Under the base motor of a desktop robot arm we want a foot that carries the motor's cradle, shields the pinion and guides the cable. Datum: the motor's axis on the base plate's top; x points to the belt's large pulley.

The cradle is a 50.6 mm round body with four diagonal legs, 11.6 mm wide. It stands on this foot and is held by M3 screws at x and y ±26.5 that go on into the base. Foot and cradle slide together by 1.5 mm either way in x to tension the belt. The motor's face is 28 mm up. The pinion's hub, 14 mm across, reaches down to 2.6 mm; its flanges are 22 mm. The belt runs off toward +x at 15 mm height and pulls with up to 80 N. A 3 mm cable must drop to a plate hole at x -34.5. The plate ends at y ±50 and x -57.

Build rate: 50 a year, one each.

Printed PETG suits a part that is mostly a shroud, with one clamped plate under it. It prints standing on that plate.

The plate is 5 mm thick and 70 mm wide, under all four cradle feet. Its M3 slots allow 1.5 mm each way, as the belt needs. A 26 mm hole clears the pinion, whose hub dips below the plate's top.

On it stands a ring, 57 mm outside with a 3 mm wall. Its 51 mm inside leaves 0.2 mm a side round the cradle's body, and 12 mm gaps on the diagonals take the legs, so the ring also locates the cradle. The quarter toward +x is left out for the belt. The ring ends at 27 mm, 1 mm under the motor's face.

At the rear the ring swells into a post with a 5 mm bore at x -34.5, which leads the 3 mm cable straight down to the plate's hole.

CAD program (build123d, mm):

```python
"""Pedestal. About the base motor's axis, with z counted from the floor: the base plate's top lies at z = 38. A foot plate, and a ring that is open toward +x, where the belt's large pulley stands."""

import math
from typing import NamedTuple
from build123d import *

PLAY = 0.2  # between printed pieces, a side
CLEAR = {2: 2.4, 2.5: 2.9, 3: 3.4, 4: 4.5, 5: 5.5}  # clearance holes, ISO 273 medium
BEARINGS = {"6902": (15, 28, 7, 19.2), "6000": (10, 26, 8, 15.1), "6800": (10, 19, 5, 12.9), "688": (8, 16, 5, 10.6), "626": (6, 19, 6, 10.2)}  # bore, outside, width, over the inner ring


class Tooth(NamedTuple):
    """A belt's tooth form, and the pulleys that go with it."""
    pitch: float
    back: float  # belt outside the pitch line
    land: float  # pulley's tips inside the pitch line
    half: tuple  # half a belt tooth: along, deep
    groove_r: float
    groove_deep: float
    flange_t: float  # of the pinion
    face: float


GT3 = Tooth(3, 0.889, 0.381, ((0.324, 1.06), (0.72, 0.71), (1.02, 0)), 1.05, 1.17, 1.2, 7.3)
IDLER_D, IDLER_W = BEARINGS["626"][1:3]  # an idler is a ball bearing as large as the pinion


class Drive:
    """One belt stage: a printed pulley at the origin, a bought pinion on +x, and an endless belt that is taut round both."""

    def __init__(self, tooth, teeth, pinion_teeth, loop, flange_d, hub_d, hub_l, idlers=()):
        self.tooth, self.teeth, self.pinion_teeth, self.loop, self.idlers = tooth, teeth, pinion_teeth, loop, idlers
        self.flange_d, self.hub_d, self.hub_l = flange_d, hub_d, hub_l  # of the pinion
        self.r1, self.r2 = (n * tooth.pitch / (2 * math.pi) for n in (teeth, pinion_teeth))
        self.centres = loop * tooth.pitch / 2
        for _ in range(40):
            self.centres -= (sum(run + wrap for _, _, _, run, wrap in self.spans()) - loop * tooth.pitch) / 2

    def spans(self):
        """Clockwise round the loop, for each wheel: centre, pitch radius (negative for an idler), heading and length of the run that arrives, length of the wrap."""
        idlers = [(centre, -IDLER_D / 2 - self.tooth.back) for centre in self.idlers]
        wheels = [*idlers[:1], ((self.centres, 0), self.r2), *idlers[1:], ((0, 0), self.r1)]
        runs = []
        for (a, ra), (b, rb) in zip(wheels[-1:] + wheels, wheels):
            lean = math.asin((rb - ra) / math.dist(a, b))
            runs.append((math.atan2(b[1] - a[1], b[0] - a[0]) + lean, math.dist(a, b) * math.cos(lean)))
        return [(centre, r, heading, run, r * (heading - leaves) % (2 * math.pi * abs(r))) for (centre, r), (heading, run), (leaves, _) in zip(wheels, runs, runs[1:] + runs)]


BASE_DRIVE = Drive(GT3, 96, 20, 150, 22, 14, 7.5)
PLATE_T, PLATE_GAP = 4, 20
BOTTOM_Z = 10  # underside of the base, which is two plates with a gap, above the floor
GAP_Z0 = BOTTOM_Z + PLATE_T
GAP_Z1 = GAP_Z0 + PLATE_GAP
TOP_Z = GAP_Z1 + PLATE_T
PEDESTAL_T, PEDESTAL_HALF, PEDESTAL_REAR, PEDESTAL_ARCH, PEDESTAL_FRONT, PEDESTAL_R = 5, 35, 32.5, 13.5, 33.5, 10
RING_R, RING_WALL, RING_TOP = 28.5, 3, 65
DUCT_X, DUCT_D, DUCT_BORE = -34.5, 10, 5  # behind the motor's axis
CRADLE_LEG_W = 11.6
LUG = 26.5
LUG_TRAVEL = 3
X, Y, Z = Vector(1, 0, 0), Vector(0, 1, 0), Vector(0, 0, 1)


def square(half, centre=(0, 0)):
    return [(centre[0] + a * half, centre[1] + b * half) for a in (-1, 1) for b in (-1, 1)]


def spots(points, at, out):
    """Places on a face that looks along out; points lie on the other two axes, and each place's z points out."""
    k = [abs(v) for v in out].index(1)
    return [Location(Plane((*p[:k], at, *p[k:]), x_dir=Y if k == 0 else X, z_dir=out)) for p in points]


BELOW = (Align.CENTER, Align.CENTER, Align.MAX)
CUT = Mode.SUBTRACT


def level(z):
    """Sketch in x and y; extrudes up."""
    return Plane.XY.offset(z)


def holes(points, at, out, d, depth, lead_in=0):
    with Locations(spots(points, at, out)):
        Cylinder(d / 2, depth, align=BELOW, mode=CUT)
        if lead_in:
            Cone(d / 2, d / 2 + lead_in, lead_in, align=BELOW, mode=CUT)


def slots(points, at, out, d, depth, travel, back=0):
    """Holes that are drawn out by the vector travel, and by the length back the other way."""
    for place in spots(points, at, out):
        with BuildSketch(Plane(place.position + (travel - travel.normalized() * back) / 2, x_dir=travel, z_dir=out)) as slot:
            SlotCenterToCenter(travel.length + back, d)
        extrude(slot.sketch, amount=-depth, mode=CUT)


def outline(*points):
    """A polygon, whichever way round its corners are given."""
    area = sum(p[0] * q[1] - q[0] * p[1] for p, q in zip(points, points[1:] + points[:1]))
    with BuildSketch() as shape:
        Polygon(*(points if area > 0 else points[::-1]), align=None)
    return shape.sketch


top = TOP_Z + PEDESTAL_T
with BuildPart() as pedestal:
    with BuildSketch(level(TOP_Z)) as foot:
        with BuildLine():
            rear = ThreePointArc((-PEDESTAL_REAR, PEDESTAL_HALF), (-PEDESTAL_REAR - PEDESTAL_ARCH, 0), (-PEDESTAL_REAR, -PEDESTAL_HALF))
            Polyline(rear @ 1, (PEDESTAL_FRONT, -PEDESTAL_HALF), (PEDESTAL_FRONT, PEDESTAL_HALF), rear @ 0)
        make_face()
        fillet(foot.vertices().group_by(Axis.X)[-1], PEDESTAL_R)
        Circle(BASE_DRIVE.flange_d / 2 + 2, mode=CUT)
    extrude(amount=PEDESTAL_T)
    with BuildSketch(level(top)):
        Circle(RING_R)
        with Locations((DUCT_X + DUCT_D / 2, 0)):
            SlotCenterToCenter(DUCT_D, DUCT_D)
        Circle(RING_R - RING_WALL, mode=CUT)
        for turn in (-45, 45):
            Rectangle(4 * RING_R, CRADLE_LEG_W + 2 * PLAY, rotation=turn, mode=CUT)
        add(outline((0, 0), (RING_R, -RING_R), (2 * RING_R, 0), (RING_R, RING_R)), mode=CUT)
    extrude(amount=RING_TOP - top)
    holes([(DUCT_X, 0)], RING_TOP, Z, DUCT_BORE, RING_TOP - TOP_Z)
    slots([(x - LUG_TRAVEL / 2, y) for x, y in square(LUG)], top, Z, CLEAR[3], PEDESTAL_T, X * LUG_TRAVEL)

result = pedestal.part
```
